This panel closes the upper back of a chromatography cabinet and lets out its warm air. In mm: x right seen from behind, y forward from the panel's outer face, z up from the bench.
- M4 threads behind it: x -199/186, z 521; x -250, z 397; x 258, z 288.
- Left wall, outer face x -256.5: edge notches 15 tall, 13 deep at z 255/411/567.
- Right wall, outer face x 265: folds in behind the panel to x 248. A shelf, underside z 236, starts at y 3.5; the panel's bottom edge passes below it.
- A plastic rim sits on its top edge, z 618, and comes down to z 590 right of x 250.5. Its screws enter upwards at z 614.5, y 7, x -155/-1/193.5. Lugs 11 wide reach down there and at x -209.5.
- A drain with a 23 wide gutter comes out at x 173, z 544; users push a hose on.
- Hose clips: 4.8 holes, x 234, z 481/314.
- Two fans, 58 cm² open, push air out. Drips run down outside.
- Keep it light; 600 yearly; no press dies.

Drips and warm air meet on this panel. It has 47 pressed hoods, 62 mm wide, which stand 5 mm proud and are open only at their lower edge, so that water running down drops off in front of the opening. They are open 3.8 mm high there: 47 × 212 mm² = 100 cm², 1.7 times the fans' area. A small lanced eave does the same over the drain window, which at 42.5 × 26 mm leaves room to push a hose on. The eave is 47 mm wide and reaches 2.25 mm past the window at each end; one of 39 mm would leave 1.75 mm of the window bare at each end.

DC01 steel, 1.2 mm thick, is enough for a cover and saves about 1.3 kg against 2 mm. A turret punch makes the hoods and eave with standard tools; then the sheet is folded and powder coated. Slots 1 mm below the hoods would let out more air, but that strip of sheet would be thinner than the sheet itself and 62 mm long, so punching would twist or tear it; the hoods let out enough alone. For the same reason 4 mm of sheet is left between the window and the eave's cut. The window's top edge is kept low for this, not the eave set higher: the foam seal of the tray inside bears on the panel from z 567 to 574. The eave's cut ends at z 569 and leaves the seal 5 mm of sheet above it; 3 mm higher, it would leave 2 mm.

Three 11 mm tabs on the left lie in the wall's notches, flush with its outside. Four screws hold the panel. Four more tabs fold in at the top. Three have 3.4 mm holes, so that the rim is screwed on from below and no screw shows. A 12 mm flange stiffens the bottom edge.

The model, in build123d:

```python
"""Rear panel. Its x is the brief's x and its y the brief's z, the height above the bench; its z points backward from the inner face, so that the brief's y is SKIN - z."""

from functools import cache
from build123d import *

GAUGE, SKIN = 2, 1.2  # thickness of the chassis sheet; of this panel
LEFT = -256.5
TOP = 618
CLEARANCE = 5
PANEL_Z, PANEL_RIGHT, PANEL_STEP, STEP_Z = 232, 264, 250.5, 590
LOUVRE = (62, 12, 5)
LOUVRES = [(-195 + 82 * c, 508 - 26 * r) for r in range(10) for c in range(5 if r < 9 else 2)]  # the air leaves at each hood's lower edge
WINDOW, WINDOW_AT, EAVE = (42.5, 26), (173, 546), (47, 6, 30)
EAVE_AT = (WINDOW_AT[0], WINDOW_AT[1] + (WINDOW[1] + EAVE[1]) / 2 + 4)  # a web of 4 under the eave; the tray's seal bears on the sheet above it
TAB, TAB_LENGTH, TAB_Z = 11, 13, 614.5
TOP_TABS, SIDE_TABS = (-209.5, -155, -1, 193.5), (255, 411, 567)
PANEL_SCREWS = [(-199, 521), (186, 521), (-250, 397), (258, 288)]
CLIPS, CLIP_HOLE = [(234, 481), (234, 314)], 4.8
RIM_SCREW_Y = 7
CUT = Mode.SUBTRACT


def turned(steps, mode=Mode.ADD):
    """Revolves (diameter, z) steps about z at each current location."""
    points = [(0, 0, steps[0][1]), *[(d / 2, 0, z) for d, z in steps if d], (0, 0, steps[-1][1])]
    add(Solid.revolve(Face(Wire.make_polygon(points)), 360, Axis.Z), mode=mode)


def barrel(d, z0, z1, mode=Mode.ADD):
    turned([(d, z0), (d, z1)], mode)


def slab(size, z0, z1, r=0, mode=Mode.ADD, taper=0):
    """A rectangle with corners r, from z0 to z1, at each current location."""
    with BuildSketch(Plane.XY.offset(z0), mode=Mode.PRIVATE) as outline:
        RectangleRounded(*size, r) if r else Rectangle(*size)
    add(extrude(outline.sketch, z1 - z0, taper=taper, mode=Mode.PRIVATE) if not taper else Solid.extrude_taper(outline.face().moved(Pos(0, 0, z0)), (0, 0, z1 - z0), taper), mode=mode)


def facing(at, way):
    return Plane(at, z_dir=way).location


def holes(d, places, way=(0, 0, 1), depth=GAUGE):
    """Plain holes from each place along way."""
    with Locations([facing(at, way) for at in places]):
        barrel(d, 0, depth, CUT)


def flange(side, at, span, height, way=1, t=GAUGE, r=None, relief=None, lip=0):
    """Bends a flange up (way 1) or down (-1) from a sheet on z = 0; its outer face lies at x or y = at, with a relief at each end of span."""
    r, relief, middle, width = r or t, relief or t, sum(span) / 2, span[1] - span[0]
    out = Vector(side[1] == "x", side[1] == "y") * (1 if side[0] == "+" else -1)
    origin = Vector(at, middle) if side[1] == "x" else Vector(middle, at)
    plane = Plane(origin + (0, 0, 0 if way > 0 else t), x_dir=out, z_dir=out.cross(Vector(0, 0, way)))
    with Locations(plane * Pos(-r - t, 0)):
        Box(30, t, width, align=(Align.MIN, Align.MIN, Align.CENTER), mode=CUT)
        with Locations([(-t / 2, 0, s * (width + relief) / 2) for s in (-1, 1)]):
            Box(30, t, relief, align=(Align.MIN, Align.MIN, Align.CENTER), mode=CUT)
    with BuildSketch(plane) as section:
        with Locations((-r - t, r + t)):
            Circle(r + t)
            Circle(r, mode=CUT)
            Rectangle(r + t, r + t, align=(Align.MIN, Align.MAX), mode=Mode.INTERSECT)
        with Locations((0, r + t)):
            Rectangle(t, height - r - t, align=(Align.MAX, Align.MIN))
        if lip:  # turned back over the sheet
            between(-lip, 0, height - t, height)
            fillet(corners(section, (0, height)), 1.5 * t)
            fillet(corners(section, (-t, height - t)), 0.5 * t)
    extrude(section.sketch, width / 2, both=True)


def lance(w, length, rise, t):
    """A tab cut on three sides and turned up about its root at -y."""
    slab((w, length), 0, t, mode=CUT)
    with Locations(Pos(0, -length / 2, t / 2) * Rot(rise, 0, 0)):
        Box(w, length, t, align=(Align.CENTER, Align.MIN, Align.CENTER))
        Cylinder(t / 2, w, rotation=(0, 90, 0))


def between(x0, x1, y0, y1):
    with Locations((x0, y0)):
        Rectangle(x1 - x0, y1 - y0, align=Align.MIN)


def corners(sketch, *points):
    return [sketch.vertices().sort_by_distance((*p, 0))[0] for p in points]


@cache
def louvre_hood():
    length, w, h = LOUVRE
    with BuildPart() as hood:
        with BuildSketch(Plane.YZ):
            Polygon((-w / 2, 0), (w / 2, 0), (-w / 2, h), align=None)
        extrude(amount=length / 2, both=True)
        with BuildSketch(Plane.XZ):
            Trapezoid(length, h, 45, align=(Align.CENTER, Align.MIN))
        extrude(amount=w, both=True, mode=Mode.INTERSECT)
    return hood.part


with BuildPart() as panel:
    with BuildSketch() as outline:
        Polygon((LEFT, PANEL_Z + 6), (LEFT + 3, PANEL_Z + 6), (LEFT + 3, PANEL_Z), (243, PANEL_Z), (243, PANEL_Z + 6), (PANEL_RIGHT, PANEL_Z + 6),
                (PANEL_RIGHT, STEP_Z - 0.3), (PANEL_STEP, STEP_Z - 0.3), (PANEL_STEP, TOP), (LEFT, TOP), align=None)
        fillet(corners(outline, (PANEL_RIGHT, STEP_Z)), 12)
        fillet(corners(outline, (PANEL_STEP, TOP)), 7)
        with Locations(WINDOW_AT):
            Rectangle(*WINDOW, mode=CUT)
        with Locations(PANEL_SCREWS):
            Circle(CLEARANCE / 2, mode=CUT)
        with Locations(CLIPS):
            Circle(CLIP_HOLE / 2, mode=CUT)
    extrude(amount=SKIN)
    flange("-y", PANEL_Z, (LEFT + 3, 243), 12, -1, SKIN)
    for x in TOP_TABS:
        flange("+y", TAB_Z, (x - TAB / 2, x + TAB / 2), TAB_LENGTH, -1, SKIN)
    for z in SIDE_TABS:
        flange("-x", LEFT, (z - TAB / 2, z + TAB / 2), TAB_LENGTH, -1, SKIN)
    holes(3.4, [(x, TAB_Z, SKIN - RIM_SCREW_Y) for x in TOP_TABS[1:]], (0, -1, 0), SKIN)
    with Locations(Pos(*EAVE_AT) * Rot(0, 0, 180)):
        lance(*EAVE, SKIN)
    with Locations([(x, z, SKIN) for x, z in LOUVRES]):
        add(louvre_hood())
    with Locations(LOUVRES):
        add(louvre_hood(), mode=CUT)

result = panel.part
```
